Each sprung wheel arm of an indoor robot has a steel lug that pushes on a coil spring, and this part centres the spring there. From the lug's flat face an M6 stud projects 9 mm on the spring's axis. The spring is 28 mm outside, of 4 mm wire, and its end lies 4 mm from the lug. A 16 mm polyurethane buffer inside the spring faces the lug from 16 mm away, and should be met after 5 mm of travel. The arm swings by 7 degrees, and spring and buffer together then press with about 580 N. 400 a year are wanted.

Three things meet here: a stud, a spring and a buffer. One turned acetal piece serves all three. It takes the small rubbing of the spring's end without grease, which would hold dust.

A 28 mm flange, 4 mm thick, carries the coil's full end. Even if the whole 580 N went through the coil, its 300 mm² would see only about 2 MPa. A 19.5 mm pilot enters the spring's 20 mm bore by 7 mm and keeps it centred. Its flat end is the buffer's stop, and total length is set at 11 mm to leave the 5 mm of travel.

The 6.2 mm bore slips over the stud, which ends 2 mm below the stop face and never touches the buffer. A 1 mm chamfer leads the spring on. The spring holds the seat in place, so it needs no fastener.

The model, in build123d:

```python
"""Spring seat. Sits on the lug's M6 stud, with z = 0 on the lug's flat face."""

from build123d import *

SPRING_OD = 28
SEAT_T, SEAT_PILOT, SEAT_PILOT_L, SEAT_NOSE, SEAT_BORE = 4, 19.5, 7, 1, 6.2
UP = (Align.CENTER, Align.CENTER, Align.MIN)

with BuildPart() as seat:
    Cylinder(SPRING_OD / 2, SEAT_T, align=UP)
    Cylinder(SEAT_PILOT / 2, SEAT_T + SEAT_PILOT_L, align=UP)
    chamfer(seat.edges().sort_by(Axis.Z)[-1], SEAT_NOSE)
    Hole(SEAT_BORE / 2)

result = seat.part
```
